In each of a stator's twelve slots two coils lie side by side. In every second slot they belong to different phases, with up to 680 V between them. I need one barrier for every slot, standing on its middle plane.

Measured from the stator's axis, the slot is open from R25.7 to R41.4 on that plane. The coils are 0.87 apart, but the cheeks of their plastic bobbins leave only 0.31. The bobbins are 69.4 long, centred on the core, and a circuit board lies flat across one end of them.

The barrier is pushed in lengthwise by hand after the coils are in place. Resin is then cast round it under vacuum. The winding is class F, 155 °C. Yearly need: 240,000.

Thickness is decided by the cheeks, not the coils: 0.25 mm slides through the 0.31 mm gap and leaves 0.3 mm beside each coil for resin. Aramid paper suits, as it is rated class H, above the winding's class F, and is stiff enough to push in by hand.

The piece is a plain rectangle, 15 × 69.4 mm. Standing from R26 to R41, it leaves 0.3 mm at the inner end of the slot and 0.4 mm at the outer, so it cannot jam, yet it covers the coils' full depth. Its length equals the bobbins', so it also parts the end turns and stops level with the circuit board.

Corners are rounded to 1 mm so that they do not catch or fold on the way in. A steel-rule die cuts the whole outline in one stroke.

The model, in CadQuery:

```python
"""Phase separator, lying flat. x points away from the stator's axis, which lies at x = -33.5; y runs along the stator, from the middle of the core."""

import cadquery as cq

LAMINATION_T, LAMINATIONS = 0.5, 110
STACK_L = LAMINATIONS * LAMINATION_T
BOBBIN_CHEEK_H = 7.2
SEPARATOR_FROM, SEPARATOR_TO, SEPARATOR_T, SEPARATOR_L = 26, 41, 0.25, STACK_L + 2 * BOBBIN_CHEEK_H  # in each slot, between its two coils, up to the board

separator = (
    cq.Workplane("XY")
    .rect(SEPARATOR_TO - SEPARATOR_FROM, SEPARATOR_L)
    .extrude(SEPARATOR_T)
    .edges("|Z")
    .fillet(1)
)

result = separator
```
